This block carries a machine table on a profile rail, through recirculating balls. Sizes in mm from the rail's middle (y) and the block's underside (z).

- Table: face at z 24, side datums at y ±22, at least 7 high; four M5 on 32 across × 36 along, screws entering 6.
- Rail: 20 wide, top at z 11.5.
- Four rows of twelve 4 mm balls at y ±9.5, z 5 and 11, contact at 45°; unloaded return paths at y ±17.
- End caps 50 apart: pegs 1.9 × 3 at (±19.7, 8); M2.5 at (±11.2, 19.2), entering 5; M2 at (±18.2, 15.8), entering 2.6.
- Retainers: one 17.4 wide, top at z 13.9; two 0.5 strips, upper face at z 1.4, out to y ±13.2, rising inward at 45°.
- Balls must be held on the side between the rows.
- Load: 24 kN down, 10 kN up or sideways.
- 100,000 a year.

Rolling contact at 1,410 N a ball needs hard raceways on a tough core, so I choose 20MnCr5 with carburised, ground raceways. A drop-forged U saves cutting the whole channel from solid at this volume.

The raceway radius is 2.09 for a ball of 2. It opens by 0.02 towards the ends and by 0.25 at the end faces, so that balls enter without a step. Between the two raceways of each leg a land stands at y = 10.2, 0.2 clear of the rail, and reaches round the balls to help hold them.

Return bores of 4.4 give a ball 0.4 of room and leave 1.6 of steel between them. The M5 drillings stop 0.9 short of the upper bores, which still allows 6 of full thread.

The roof is 10 thick, 9.4 under the recess, because lifting and side loads open the legs. That recess leaves two lands to grind. The sides step in below the 7.5 high datum strips, so only the strips touch the table's shoulder.

CAD program (build123d, mm):

```python
"""Body."""

from math import radians, sqrt, tan
from build123d import *

RAIL_Y = 10
HEAD_Z = 8
RAIL_GAP = 0.2
BALL, ROW_Y, ROW_RISE, RETURN_Y = 4, 9.5, 3, 17
CHANNEL, RETURN_SINK = BALL + 0.4, BALL + 0.8  # return bores and turns, and the bores' mouths
RACE_R, CROWN, CROWN_LENGTH = 2.09, 0.02, 2 * BALL
RAMP, RAMP_LENGTH = 0.25, 1  # takes the balls from the wider turn onto the raceway without a step
LENGTH, WIDTH, HEIGHT = 50, 44, 24
EDGE, SMALL_EDGE = 0.7, 0.4
RECESS_WIDTH, RECESS_DEPTH = 15.2, 0.6
DATUM_Z, SKIRT_Z, STEP, STEP_R = 15.8, 7.5, 0.3, 1.5  # each side steps in twice, below its datum strip
MOUNT_D, MOUNT_X, MOUNT_Y, MOUNT_SINK = 5, 36, 32, 6
MOUNT_THREAD, MOUNT_DRILL, MOUNT_DEPTH, DRILL_POINT = 7.6, 4.2, 8.8, 118  # 6 of full thread above the tap's lead
ROOF_Z, ROOF_R, LEG_Y, HEEL_Y, SEAT_Y = 14, 0.5, ROW_Y, 11.7, 13.8  # no raceway is undercut for a form wheel
LAND_Y, LAND_HIGH = RAIL_Y + RAIL_GAP, 4  # the land between two raceways reaches round their balls
FLANK_Y, SKIRT_Y, STEP_RISE = WIDTH / 2 - STEP, WIDTH / 2 - 2 * STEP, STEP_R - sqrt(STEP * (2 * STEP_R - STEP))
SIDE_STEPS = [(FLANK_Y, DATUM_Z + STEP_RISE), (SKIRT_Y, SKIRT_Z + STEP_RISE)]
END_OUTLINE = [(SKIRT_Y, -1), (SKIRT_Y, 0), (WIDTH / 2, DATUM_Z), (WIDTH / 2, HEIGHT - EDGE), (WIDTH / 2 - EDGE, HEIGHT)]
SCREW_D = 2.5
SCREW_Y = 11.2
SCREW_Z = 19.2
SCREW_THREAD = 6.6
SCREW_DRILL = 2.05
SCREW_DEPTH = 7.5
BOLT_D = 2
BOLT_Y = 18.2
BOLT_Z = 15.8
BOLT_THREAD = 3.8
BOLT_DRILL = 1.6
BOLT_DEPTH = 4.5
PEG_Y = 19.7
PEG_DEPTH = 3.7
SHEET = 0.5
WEB_Z = 0.9
SEAT_Z = WEB_Z + SHEET
DIAGONAL = sqrt(0.5)
ENDS = [Rot(0, 0, 180) * Pos(LENGTH / 2, 0, 0), Pos(LENGTH / 2, 0, 0)]


def mirrored(half):
    return half + [(-y, z) for y, z in reversed(half)]


def pair(y, z):
    return [(y, z), (-y, z)]


def rows(y=ROW_Y, shift=0):
    """The four rows; shift moves each along its line of contact, away from the rail."""
    return [p for up in (-1, 1) for p in pair(y + shift * DIAGONAL, HEAD_Z + up * (ROW_RISE + shift * DIAGONAL))]


def drill_tip(diameter):
    return diameter / 2 / tan(radians(DRILL_POINT / 2))


RACEWAYS = rows(shift=BALL / 2 - RACE_R)  # each groove touches its balls at 45 degrees, and is crowned at both ends
RACE_END = [(RACE_R, LENGTH / 2 - CROWN_LENGTH), (RACE_R + CROWN, LENGTH / 2 - RAMP_LENGTH), (RACE_R + RAMP, LENGTH / 2)]
RACE_LINE = [(r, -x) for r, x in reversed(RACE_END)] + RACE_END


def body_section():
    """Two lands with a recess between them, a datum strip along each side, and the channel for the rail with the seats of the lower retainers."""
    side, recess = WIDTH / 2, RECESS_WIDTH / 2
    outside = [(SKIRT_Y - SMALL_EDGE, 0), (side, SMALL_EDGE + 2 * STEP), (side, HEIGHT - EDGE), (side - EDGE, HEIGHT),
               (recess, HEIGHT), (recess - RECESS_DEPTH, HEIGHT - RECESS_DEPTH)]
    channel = [(SEAT_Y, 0), (SEAT_Y, SEAT_Z), (HEEL_Y - SEAT_Z, SEAT_Z), (LEG_Y, HEEL_Y - LEG_Y), (LEG_Y, ROOF_Z)]
    with BuildSketch() as section:
        Polygon(*mirrored(outside), align=None)
        Polygon(*mirrored(channel), align=None, mode=Mode.SUBTRACT)
        fillet([section.vertices().sort_by_distance(at)[0] for at in pair(SEAT_Y, SEAT_Z) + pair(LEG_Y, ROOF_Z)], ROOF_R)
        with Locations((0, HEAD_Z)):
            Rectangle(2 * LAND_Y, LAND_HIGH, mode=Mode.SUBTRACT)
        for y, z in SIDE_STEPS:
            with Locations(pair(y + STEP_R, z - HEIGHT / 2)):
                SlotOverall(HEIGHT, 2 * STEP_R, rotation=90, mode=Mode.SUBTRACT)
    return section.sketch


def revolved(points):
    with BuildPart() as solid:
        with BuildSketch(Plane.XZ):
            Polygon(*points, align=None)
        revolve(axis=Axis.Z)
    return solid.part


def drilled(diameter, depth):
    return revolved([(0, 0), (0, -depth - drill_tip(diameter)), (diameter / 2, -depth), (diameter / 2, 0)])


profile, raceway = body_section(), revolved([(0, -LENGTH / 2), *RACE_LINE, (0, LENGTH / 2)])
mount, peg = drilled(MOUNT_DRILL, MOUNT_DEPTH), drilled(SCREW_DRILL, PEG_DEPTH)
screw, bolt = drilled(SCREW_DRILL, SCREW_DEPTH), drilled(BOLT_DRILL, BOLT_DEPTH)
with BuildPart() as body:
    with BuildSketch(Plane.YZ):
        Polygon(*mirrored(END_OUTLINE), align=None)
    extrude(amount=LENGTH / 2, both=True)
    chamfer(body.edges().filter_by(Plane.YZ), SMALL_EDGE)
    extrude(Plane.YZ * profile, amount=LENGTH / 2, both=True, mode=Mode.INTERSECT)
    with Locations(Plane.YZ), Locations(RACEWAYS):
        add(raceway, mode=Mode.SUBTRACT)
    with Locations((0, 0, HEIGHT)), GridLocations(MOUNT_X, MOUNT_Y, 2, 2):
        CounterSinkHole(MOUNT_D / 2, MOUNT_SINK / 2, MOUNT_THREAD, 90)
        add(mount, mode=Mode.SUBTRACT)
    with Locations(*[end * Plane.YZ.location for end in ENDS]):
        with Locations(rows(RETURN_Y)):
            CounterSinkHole(CHANNEL / 2, RETURN_SINK / 2, LENGTH / 2, 90)
        with Locations(pair(SCREW_Y, SCREW_Z)):
            Hole(SCREW_D / 2, SCREW_THREAD)
            add(screw, mode=Mode.SUBTRACT)
        with Locations(pair(BOLT_Y, BOLT_Z)):
            Hole(BOLT_D / 2, BOLT_THREAD)
            add(bolt, mode=Mode.SUBTRACT)
        with Locations(pair(PEG_Y, HEAD_Z)):
            add(peg, mode=Mode.SUBTRACT)

result = body.part
```
